- Crosswise member of a bolted shelf rack, used at both ends of four shelves, once under each upper shelf, and three times at the bottom, where the rack rests on a vehicle's lifting deck.
- Spans 870 mm between the faces of 40 mm slotted members (slot 8.2 mm wide, lips 2.5 mm thick).
- Hardest place: an outer bottom member. It rests on two pads 120 mm long, centred 110 mm either side of its middle, and carries up to 1 kN at each end.
- Brackets and shelves are screwed to it with M6 at places that vary.
- The ends should not sink more than 4 mm under load.
- One part for every place, please: 2,800 a year.

The outer bottom member decides the section, because there the rail hangs out over the deck's pads. From the pad's edge to the rail's end is 435 − 170 = 265 mm, so 1 kN bends it with 265 N m. A 40 × 40 mm profile has a section modulus of about 4.3 cm³, which gives 62 MPa, well below the yield of 6063-T6. The end sinks about 3 mm, of which 2 mm come from the rail arching up between the pads.

The places with less load could use a lighter section. But one rail for all 14 saves sorting and keeps every corner flush.

Slots on all four sides take M6 slot nuts anywhere, so brackets and shelves need no holes here. Each end of the core is tapped M8, 20 mm deep, for a flanged screw that grips under the neighbour's slot lips. The shop saws to 870 mm and taps twice.

CAD program (CadQuery, mm):

```python
"""Cross rail."""

import cadquery as cq

PROFILE = 40
SLOT_W, LIP_T, CORE_HOLE = 8.2, 2.5, 6.8
CORE_TAP_L = 20
SLOT_DEPTH = 13
RACK_W = 950
END_RAIL_L = RACK_W - 2 * PROFILE


def mirrored(points):
    """A whole outline from its right half."""
    return [*points, *[(-x, y) for x, y in reversed(points)]]


def profile(length, size=PROFILE):
    """A length of slotted aluminium profile: 40 x 40 with slot 8."""
    half = size / 2
    slot = [(SLOT_W / 2, half + 1), (SLOT_W / 2, half - LIP_T), (11, half - LIP_T), (11, 12.5), (5.5, half - SLOT_DEPTH)]
    body = (
        cq.Workplane("XY")
        .rect(size, size)
        .extrude(length)
        .edges("|Z")
        .fillet(size / 16)
    )
    groove = cq.Workplane("XY").polyline(mirrored(slot)).close().extrude(length)
    for angle in (0, 90, 180, 270):
        body = body.cut(groove.rotate((0, 0, 0), (0, 0, 1), angle))
    core = cq.Workplane("XY").circle(CORE_HOLE / 2).extrude(length)
    corners = cq.Workplane("XY").rarray(31, 31, 2, 2).rect(5.4, 5.4).extrude(length)
    return body.cut(core).cut(corners)


length = END_RAIL_L

member = (
    profile(length)
    .cut(cq.Workplane("XY").circle(8 / 2).extrude(CORE_TAP_L))
    .cut(cq.Workplane("XY").workplane(offset=length).circle(8 / 2).extrude(-CORE_TAP_L))
)

result = member
```
